Design the round cap that closes the opening over a servo's encoder end on a robot's shoulder. The opening is 54 mm across, in a flat printed wall 3 mm thick. Measured from the wall's outer face, the servo's 42 mm neck ends 0.9 mm below it, and the servo's wider body starts 7.5 mm below it, so little room is left behind the wall.

The cap should go on by hand without tools and stay on through the arm's fast moves. It may be released from behind once the cover is off. It sees oil mist and the odd knock. Quantity: 25 a year.

Snap fingers need length, and behind the wall there are only 4.5 mm. I therefore root them high inside the cap, 10 mm above the wall, which is why the cap is 14 mm tall.

Six fingers, each 22° wide and 1.3 mm thick, run down through the opening. Their barbs catch 0.5 mm behind its edge. From root to barb is 13.5 mm. A finger is curved across its width, so its inner corners lie 0.97 mm from the neutral axis, more than half its thickness. The strain in snapping is 3 × 0.97 × 0.5 / 13.5² = 0.8%, easy for PA12. Fingers rooted level with the wall would be 3.5 mm long and see about 12%.

The finger tips end 7 mm below the outer face, 0.5 mm short of the servo. The 64 mm rim covers the opening's edge by 5 mm all round. Printing suits the quantity, and forms the 1.5 mm gap behind the fingers without slides.

The barbs catch 3.5 mm below the rim, which leaves 0.5 mm of play behind the wall. Wall and cap can each print 0.2 mm off, and paint adds about 0.1 mm, together 0.5 mm. Barbs set at the wall's own 3 mm could then stay inside the opening, and the cap would be held by friction alone. The price is a cap that can lift by 0.8 mm at worst.

The part in FreeCAD (millimetres):

```python
"""Shoulder cap. The cream cap over the J2 encoder. Six long fingers snap behind the cover's wall, and are pressed in from behind to free it."""

import FreeCAD as App
import Part
from FreeCAD import Vector

SKIN = 3  # wall of the printed covers
CAP_D, CAP_HEIGHT, CAP_EYE = 64, 14, 22
CAP_FINGER = (1.3, 0.6, 0.5)  # thickness, barb, and the barb's play behind the wall, for print scatter and paint


def turned(profile, arc=360):
    """A solid of revolution from (radius, place along the axis) corners; a third number rounds that corner."""
    points = [Vector(p[0], 0, p[1]) for p in profile]
    face = Part.Face(Part.makePolygon(points + points[:1]))
    part = face.revolve(Vector(0, 0, 0), Vector(0, 0, 1), arc)
    for p in profile:
        if len(p) > 2:
            edges = [e for e in part.Edges if isinstance(e.Curve, Part.Circle)
                     and abs(e.Curve.Radius - p[0]) < 1e-4 and abs(e.Curve.Center.z - p[1]) < 1e-4]
            part = part.makeFillet(p[2], edges)
    return part


r, neck, root, eye, (thick, barb, play) = CAP_D / 2, CAP_D / 2 - 5.1, CAP_HEIGHT - 4, CAP_EYE / 2, CAP_FINGER
cap = turned([(neck + 1.5, root), (neck + 1.5, 0), (r, 0), (r - 1, CAP_HEIGHT, 6), (eye, CAP_HEIGHT), (eye - 1, CAP_HEIGHT - 3), (3, CAP_HEIGHT - 3), (3, CAP_HEIGHT - 1), (0, CAP_HEIGHT - 1),
              (0, CAP_HEIGHT - 5), (eye + 1, CAP_HEIGHT - 5), (eye + 2, CAP_HEIGHT - 2.5), (neck - thick, CAP_HEIGHT - 2.5), (neck - thick, root)])
finger = turned([(neck - thick, -7), (neck - 0.2, -7), (neck + barb, -SKIN - play - 1), (neck + barb, -SKIN - play), (neck, -SKIN - play), (neck, root), (neck - thick, root)], 22)
cap = cap.fuse([finger.rotated(Vector(0, 0, 0), Vector(0, 0, 1), 60 * i) for i in range(6)])

result = cap
Part.show(result)
```
